Design the slit that sets how narrow a band of light a spectrophotometer passes. One stands where light enters the monochromator and an equal one where it leaves.

The band may be 1.5 nm wide at most, and we would like a good margin. At the slit the spectrum is spread so that 1 mm covers up to 4.2 nm. Light arrives in a cone from a 32 mm mirror about 200 mm away.

Measured from the beam's centre, the slit lies on a flat upright face 28 mm wide that reaches 20 mm above. That face has an 18 mm hole on the centre and M3 threads at (-9.5, -12.5) and (9.5, 12.5). No light may pass except through the slit, and little may reflect from it. It must be possible to turn it slightly, to bring it parallel with the grating's grooves. We need 2,400 a year in dry indoor air.

The band limit allows 1.5 / 4.2 = 0.36 mm. A slot of 0.25 mm passes 1.05 nm and leaves the margin asked for. It is 3 mm high.

Thickness matters as much as width, because a deep slot shades its own cone. In 0.3 mm foil, rays at the cone's edge lean 0.08 and lose 0.024 mm of the 0.25, which is acceptable. Hard 301 strip stays flat at that thickness. It is laser cut and then blackened.

The foil is 28 x 35 mm, as wide as its seat, and covers the 18 mm hole with room to spare. Two 3.4 mm holes on opposite corners put the screws 31 mm apart. Their 0.2 mm of play each way lets the foil turn about 0.7° before it is tightened.

The model, in build123d:

```python
"""Slit."""

from build123d import *

SLIT_W = 0.25
SLIT_H = 3
STAND_W = 28
SLIT_SCREWS = [(-9.5, -12.5), (9.5, 12.5)]
LEAF_T = 0.3
CUT = Mode.SUBTRACT
UP = (Align.CENTER, Align.CENTER, Align.MIN)
FLIP = Rot(180, 0, 0)


def spots(points, z=0, on=(Location(),), flip=False):
    """Places at points, at height z, in each of the frames."""
    return [frame * Pos(*tuple(p)[:2], z) * (FLIP if flip else Pos()) for frame in on for p in points]


def disc(d, z0, z1, points=((0, 0),), mode=Mode.ADD):
    with Locations(*spots(points, z0)):
        Cylinder(d / 2, z1 - z0, align=UP, mode=mode)


with BuildPart() as foil:
    with BuildSketch():
        RectangleRounded(STAND_W, 35, 2)
        Rectangle(SLIT_W, SLIT_H, mode=CUT)
    extrude(amount=LEAF_T)
    disc(3.4, 0, LEAF_T, SLIT_SCREWS, CUT)

result = foil.part
```
